A drone's rear arm is a shell open at the bottom, and this part closes it, bears on the hinge and keeps the motor in its seat; 50,000 are needed a year. From the rotor axis at the pod's base, x outward, the shell's edge is at z 1.2, rises by 0.13 per mm inward of x -12, and steps up to a root over z 16.5 along the line from (-76.5, -9.8) to (-91.4, 6.2); it has screw bosses at (-55, 0), (-73.3, -5.5), (-84, 3) and (0, ±13.6). The hull's hinge post at (-98.6, -9.5) is 5.6 mm thick over an 8.4 mm thrust face at z 16.5, a 20 mm lamp lens sits on the rotor axis, and the motor, 10 x 20 mm from x -13.2 inward at z 9.5, must be pushed up through a 4.4 x 3.2 x 1 mm rubber pad squeezed by 0.25 mm and cooled by air from above. When the arm is open, its flank from (-91.4, 6.2) to the drum rests against a stop on the hull, which reaches up to z 19.3 and meets the flank 4.5 to 8.3 mm along from where it leaves the drum. The leads of motor and lamp leave the drum above z 19.3, at 226 degrees from x. The rotor lifts 1.15 N, and a hand may push it sideways with 10 N.

The hardest spot is the step of 6 to 8 mm before the root, because rotor lift and hand loads all cross it to reach the hinge. There the 1.2 mm skin thickens to a 2 mm floor and a step about 2.6 mm thick, with three gussets. The cover also forms the lower part of the hinge drum, bored 5.85 mm for the 5.6 mm post.

The motor lies level over a floor that rises toward the hinge. A partly hollow wedge hangs under the floor there, and a plinth for the pad stands up to z 3.75. The can's underside is at 4.5, which leaves 0.75 mm for the 1 mm pad, as asked. Eight slots of 3.6 x 1.3 mm, four on each side of the wedge, let the warm air out.

Two ribs, 0.8 to 1 mm thick, run along the inside, locate the cover between the shell's walls and stiffen it. Five screws go up through sunk tubes. It is moulded in ABS; a 20.2 mm opening takes the lens.

The model, in build123d:

```python
"""Rear left cover."""

import functools
import math
from build123d import *

WALL, THIN = 1.2, 1.0  # the skin; the sides of the hollow wedge
DRAFT, BOSS_DRAFT = 1.0, 0.6
SEAM, RUN = 0.1, 0.2  # play at lips and notches, and of moulded running fits
SMALL = (1.4, 1.1, 1.6, 2.9, 3.2, 4.7)
LARGE = (1.7, 1.35, 1.9, 3.5, 4.0, 5.6)
TUBE = 3.4  # height of the tube that sinks a small screw's head
PIVOT = ((-96.6, 10.7), (-98.6, -9.5))  # the hinge axis in the arm's frame
TONGUE = (3.5, 16.5)  # underside of the arm's root
DRUM = 6.2  # radius round the hinge
BACK = ([(-10, 11.6), (-78, 14.5)], [(-10, 15.2), (-62, 22.8), (-80, 26.3)])  # heights of the arm's back
CRANK = (((-83, -6.9), (-68.8, 10.2)), ((-76.5, -9.8), (-91.4, 6.2)))  # the step under the root
TONGUE_EDGE = (((-83, -6.9), (-73, 8.9)), CRANK[1])  # where the root's two flanks start
ARM_SCREWS = ([(-49.8, 0), (-75, -4), (-65.3, 5.6)], [(-55, 0), (-73.3, -5.5), (-84, 3)])
STUD = (((-85.5, 4.2), 2.4), ((-87.1, -4.9), 1.8))  # place and diameter, under the arm's root
PIP = (-19.8, 1.8)  # on the wedge under a rear motor: place, diameter
CUP = (8, 5.8)  # the cover's part of the drum: its reach from the hinge axis, and its height
ROOT_WALL, ROOT_FLOOR, ROOT_STEP, ROOT_REACH = 2.2, 2, 3.2, 11  # the thicker flanks, floor and step of the arm's root, and how far they run past the step
WIRE_WINDOW = (134, 226)
LIFT = (0, 4)  # the rear pod and its drive stand higher over their base
ARM_HALF, ARM_DRAFT, SLOPE, SLOPE_FROM = 8.6, 0.7, 0.13, -12
ARM_VENT, ARM_VENT_PITCH, ARM_VENT_CENTRE, ARM_VENT_Y = (3.6, 1.3), 6.4, -26.3, 3.6
BULGE_HALF, BULGE_END, BULGE_DEPTH = 2.6, -35.4, 1
COVER_RIB = (7, 0.75, 3.2, -56.5, -10.5)  # along both edges inside the cover: outer face, thickness, height, ends
POD_R, POD_CREASE, POD_TOP, POD_TOP_R = 13.2, 16.5, 21, 11.2
EAR_Y = 13.6
POST_RISE = 2.8
LEG_TURN = -16
LEG_SCREW = 7.8
LEG_SEAT = WALL + 0.5  # under the leg screw's head
LENS_D = 20
MOTOR_D = 10
MOTOR_LENGTH = 20
MOTOR_FACE, MOTOR_Z, MOTOR_AIR = -13.2, 5.5, 0.3
MOTOR_MIDDLE = MOTOR_FACE - MOTOR_LENGTH / 2
PAD, PAD_CORNER, PAD_SQUEEZE = (4.4, 3.2, 1), 0.8, 0.25  # presses the motor up into its saddles
PAD_SEAT = MOTOR_Z - MOTOR_D / 2 + PAD_SQUEEZE - PAD[2]


def lean(height, draft=DRAFT):
    return abs(height) * math.tan(math.radians(draft))


def outline(corners, z=0.0, inset=0.0):
    """A closed wire at height z through corners (x, y) or (x, y, radius), drawn in by inset."""
    points = [Vector(c[0], c[1], z) for c in corners]
    pairs = list(zip(points, points[1:] + points[:1]))
    ways = [(b - a).normalized() for a, b in pairs]
    hand = math.copysign(1, sum(a.cross(b).Z for a, b in pairs))
    ends = []
    for corner, point, before, after in zip(corners, points, ways[-1:] + ways, ways):
        turn = math.atan2(before.cross(after).Z, before.dot(after))
        point = point + Vector(0, 0, hand).cross(before + after) * (inset / (1 + before.dot(after)))
        radius = max(corner[2] - inset * math.copysign(1, turn * hand), 0.3) if len(corner) > 2 and corner[2] else 0
        reach = radius * math.tan(abs(turn) / 2)
        ends.append((point - before * reach, before, point + after * reach))
    edges = []
    for (start, way, end), following in zip(ends, ends[1:] + ends[:1]):
        if (end - start).length > 1e-6:
            edges.append(Edge.make_tangent_arc(start, way, end))
        edges.append(Edge.make_line(end, following[0]))
    return Wire(edges)


def prism(corners, z0, z1, draft=0.0, inset=0.0):
    """An outline at z0, carried up or down to z1 and narrowing by the draft."""
    if not draft:
        return Solid.extrude(Face(outline(corners, z0, inset)), (0, 0, z1 - z0))
    return Solid.make_loft([outline(corners, z0, inset), outline(corners, z1, inset + lean(z1 - z0, draft))], ruled=True)


def rectangle(x0, x1, y0, y1, radius=0):
    return [(x0, y0, radius), (x1, y0, radius), (x1, y1, radius), (x0, y1, radius)]


def slab(x0, x1, y0, y1, z0, z1, draft=0.0, radius=0):
    return prism(rectangle(x0, x1, y0, y1, radius), z0, z1, draft)


def peg(x, y, z0, z1, d, draft=0.0):
    """A round boss or core pin of diameter d at z0, narrowing toward z1."""
    plane = Plane((x, y, z0), z_dir=(0, 0, z1 - z0))
    if not draft:
        return Solid.make_cylinder(d / 2, abs(z1 - z0), plane)
    return Solid.make_cone(d / 2, d / 2 - lean(z1 - z0, draft), abs(z1 - z0), plane)


def boss(x, y, tip, root, d):
    """A post of diameter d at its tip, thickening toward its root."""
    return peg(x, y, tip, root, d, -BOSS_DRAFT)


def rib(x0, x1, y0, y1, tip, root, radius=0):
    """A rib of this outline at its tip, thickening toward its root."""
    return slab(x0, x1, y0, y1, tip, root, -BOSS_DRAFT, radius)


def rod(x0, x1, y, z, d):
    """A cylinder along x."""
    return Solid.make_cylinder(d / 2, x1 - x0, Plane((x0, y, z), x_dir=(0, 1, 0), z_dir=(1, 0, 0)))


def across_y(profile, y0=-40, y1=40):
    """A profile (x, z), carried from y0 to y1."""
    return Plane.XZ * prism(profile, -y1, -y0)


def turned(profile, axis=Axis.Z):
    """A solid of revolution: (radius, z) about Z, or (x, radius) about X."""
    return Solid.revolve(Plane.XZ * Face(outline(profile)), 360, axis)


def head_room(x, y, top, screw, depth):
    """Counterbore and clearance hole for a screw that goes up through a post with its top at this height."""
    r, seat = screw[3] / 2, top - WALL
    return Pos(x, y) * turned([(0, top + 0.02), (screw[2] / 2, top + 0.02), (screw[2] / 2, seat), (r, seat), (r + lean(depth, BOSS_DRAFT), seat - depth), (0, seat - depth)])


def flank(rear, k):
    """Start and direction of the root's front (0) or rear (1) flank, which runs to the drum as a tangent."""
    start = Vector(TONGUE_EDGE[rear][k])
    reach = Vector(PIVOT[rear]) - start
    return start, reach.normalized().rotate(Axis.Z, (1, -1)[k] * math.degrees(math.asin(DRUM / reach.length)))


def arm_plan(rear):
    (a, way_a), (b, way_b) = flank(rear, 0), flank(rear, 1)
    corner = a + way_a * ((b - a).cross(way_b).Z / way_a.cross(way_b).Z)
    root = [(b.X, b.Y, 2), (corner.X, corner.Y, DRUM), (a.X, a.Y, 2)]
    flare = [(-72, ARM_HALF, 40)] if rear else [(-54, ARM_HALF, 40), (*CRANK[0][1], 2)]
    return [(-5, -ARM_HALF, 2), (-5, ARM_HALF, 2), *flare, *root, (-62 if rear else -71, -ARM_HALF, 30)]


def arm_floor(x, rear):
    """Height of the arm's underside."""
    return SLOPE * max(SLOPE_FROM - x, 0) * rear


def crank_frame(rear):
    """A frame on the step under the root, with y along the step and x toward the pod."""
    a, b = map(Vector, CRANK[rear])
    return Pos(a) * Rot(0, 0, math.degrees(math.atan2((b - a).Y, (b - a).X)) - 90)


@functools.cache
def under_arm(rear, rise=0.0):
    """All that lies under the arm's underside, raised by rise; with WALL it ends at the seam between cover and shell."""
    end = arm_floor(-115, rear) + rise
    slope = across_y([(70, -90), (70, rise), *[(SLOPE_FROM, rise), (-115, end)] * rear, (-160, end), (-160, -90)], -70, 70)
    top, face = TONGUE[rear] + rise, rise + 0.3
    return slope.fuse(crank_frame(rear) * across_y([(face + lean(top + 5, 2), -5), (face, top), (-110, top), (-110, -5)], -110, 110))


@functools.cache
def arm_form(rear, wall=0.0):
    """Beam, drum and pod of a left arm, from just under its base; with a wall, the room inside."""
    back, crease, top = BACK[rear], POD_CREASE + LIFT[rear], POD_TOP + LIFT[rear]
    side = [(0, -4), (0, back[0][1] - wall), *((x, z - wall, 30) for x, z in back), (-115, back[-1][1] - wall), (-115, -4)]
    beam = (prism(arm_plan(rear), -1 - wall, 28, ARM_DRAFT, wall) & across_y(side)).solid()
    if not wall:
        roof = [face for face in beam.faces() if face.normal_at().Z > 0.9]
        beam = beam.fillet(0.7, Shell(roof).edges().filter_by(lambda edge: sum(edge in face.edges() for face in roof) == 1))
    return beam.fuse(turned([(0, -1.2 - wall), (POD_R - wall, -1.2 - wall), (POD_R - wall - lean(crease), crease - 0.2 * wall), (POD_TOP_R - 0.85 * wall, top - wall), (0, top - wall)]))


def arm_screws(rear):
    """x, y and the height of the tube's top for the five screws of an arm cover."""
    return [(x, y, arm_floor(x, rear) + TUBE + 0.3 * (rear and x < 0)) for x, y in [*ARM_SCREWS[rear], (0, EAR_Y), (0, -EAR_Y)]]


def cup_room(rear, play=0.0):
    """The part of the drum that belongs to the arm's cover."""
    reach, height = CUP
    end, top = (crank_frame(rear).inverse() * Pos(*PIVOT[rear])).position.X + reach + play, TONGUE[rear] + height
    return crank_frame(rear) * across_y([(end, TONGUE[rear]), (end - lean(height, 2), top), (-60, top), (-60, TONGUE[rear])], -40, 60)


def wire_window(rear):
    return Pos(*PIVOT[rear]) * Rot(0, 0, WIRE_WINDOW[rear]) * slab(3, 9, -2.6, 2.6, TONGUE[rear] + POST_RISE, TONGUE[rear] + 8)


def motor_room(rear):
    """The motor with the air round it."""
    return rod(MOTOR_FACE - MOTOR_LENGTH - MOTOR_AIR, MOTOR_FACE + MOTOR_AIR, 0, MOTOR_Z + LIFT[rear], MOTOR_D + 2 * MOTOR_AIR)


def trough(rear):
    """The hollow in the cover under the motor."""
    half, width = PAD[0] / 2 + RUN, PAD[1] / 2 + SEAM
    if rear:
        return slab(BULGE_END + THIN, MOTOR_MIDDLE - half - 1, THIN - BULGE_HALF, BULGE_HALF - THIN, 1.7, 6, -2)
    return motor_room(rear) + slab(MOTOR_MIDDLE - half, MOTOR_MIDDLE + half, -width, width, PAD_SEAT, 3)


def leg_frame():
    """The curb and the grid of ribs in the front cover that carry the leg's root to the pod's screws."""
    r, top = POD_R - WALL - 0.3, MOTOR_Z + 0.8
    curb = turned([(r - 1.3, 0.5), (r, 0.5), (r - 0.06, top), (r - 1.24, top)]) & rib(-3.8, 20, -20, 20, top + 1, 0)
    ribs = [shape for s in (1, -1) for shape in (rib(2.6 * s, 3.7 * s, -15, 15, top, 0.5), rib(-3, 15, 2.6 * s, 3.7 * s, top, 0.5))]
    return [curb, *(shape & peg(0, 0, 0, top + 1, 2 * r - 1.2) for shape in ribs), slab(3, r - 0.9, -3, 3, 0.5, LEG_SEAT)]


@functools.cache
def arm_cover(rear):
    seat, turn = TONGUE[rear] + POST_RISE, Rot(0, 0, LEG_TURN)
    with BuildPart() as cover:
        add(arm_form(rear) & under_arm(rear, WALL))
        add(under_arm(rear), mode=Mode.SUBTRACT)
        # the lower half of the drum, and a thicker floor and step that carry its load into the shell's flanks
        inset = ROOT_WALL + SEAM + lean(seat + 3, ARM_DRAFT)
        between = prism(arm_plan(rear), 0, seat, 0, inset) - under_arm(rear, WALL / 2) - [peg(x, y, z, 30, SMALL[4] + 2 * RUN, -DRAFT) for x, y, z in arm_screws(rear)[1:3]]
        add([arm_form(rear) & cup_room(rear, -0.04), between & crank_frame(rear) * slab(-40, ROOT_STEP, -40, 60, 0, seat + 1, BOSS_DRAFT)])
        add(between & under_arm(rear, ROOT_FLOOR) & crank_frame(rear) * slab(0, ROOT_REACH, -40, 60, 0, 40))
        add([prism(arm_plan(rear), seat, seat + 4, -BOSS_DRAFT, WALL + lean(seat + 1, ARM_DRAFT)), wire_window(rear)], mode=Mode.SUBTRACT)
        if rear:  # a wedge under the motor with a plinth for its pad, and three gussets in the step
            add([slab(BULGE_END, -15, -BULGE_HALF, BULGE_HALF, 5, 0.5, 2) & under_arm(rear, WALL / 2), peg(PIP[0], 0, 0.6, 0.15, PIP[1], 25)])
            add(Pos(MOTOR_MIDDLE, 0) * rib(-PAD[0] / 2, PAD[0] / 2, -PAD[1] / 2, PAD[1] / 2, PAD_SEAT + LIFT[rear], 1.5, PAD_CORNER))
            add([crank_frame(rear) * across_y([(0.6, TONGUE[1] - 2.2), (0.6, TONGUE[1] + 0.3), (-1.6, TONGUE[1] + 0.3)], y - 0.45, y + 0.45) for y in (5, 11, 17)])
        else:
            add([slab(BULGE_END, 0, -BULGE_HALF, BULGE_HALF, 0.3, -BULGE_DEPTH, 5), turned([(0, 0.3), (4.9, 0.3), (4.8, -1.4), (4.3, -1.9), (0, -1.9)])])
            add([turn * shape for shape in leg_frame()])
        add(peg(*STUD[rear][0], TONGUE[rear] + 0.3, TONGUE[rear] - 0.45, STUD[rear][1], 25))
        add(trough(rear), mode=Mode.SUBTRACT)
        with BuildSketch(Plane.XY.offset(-1)):
            with Locations((ARM_VENT_CENTRE, 0)):
                with GridLocations(ARM_VENT_PITCH, 2 * ARM_VENT_Y, 4, 2):
                    RectangleRounded(*ARM_VENT, 0.3)
        extrude(amount=7, mode=Mode.SUBTRACT)
        # two ribs that locate it and stiffen it under the motor, and screw tubes
        face, thick, height, x0, x1 = COVER_RIB
        inside = [rib(x0, x1, s * face, s * (face - thick), 12, 0) & under_arm(rear, WALL + height) for s in (1, -1)]
        add([shape - under_arm(rear, 0.3) for shape in (*inside, *(boss(x, y, z, 0, SMALL[5] - 0.1) for x, y, z in arm_screws(rear)[:3]))])
        add([peg(x, y, 0, z, SMALL[5], BOSS_DRAFT) for x, y, z in arm_screws(rear)[3:]])
        add([peg(*PIVOT[rear], TONGUE[rear] - 0.5, seat + 0.5, LARGE[5] + RUN + 0.05), *(head_room(x, y, z, SMALL, 3.5) for x, y, z in arm_screws(rear))], mode=Mode.SUBTRACT)
        if rear:
            add(peg(0, 0, -1, 2, LENS_D + RUN), mode=Mode.SUBTRACT)
        else:  # hole for pressing the shaft out; notch and screw hole for the leg
            add([peg(0, 0, -2, 2, 4, 2), turn * slab(3.3, 6, -1.2, 1.2, 0, -3), turn * peg(LEG_SCREW, 0, -1, 2, LARGE[2])], mode=Mode.SUBTRACT)
    return cover.part


result = arm_cover(1)
```
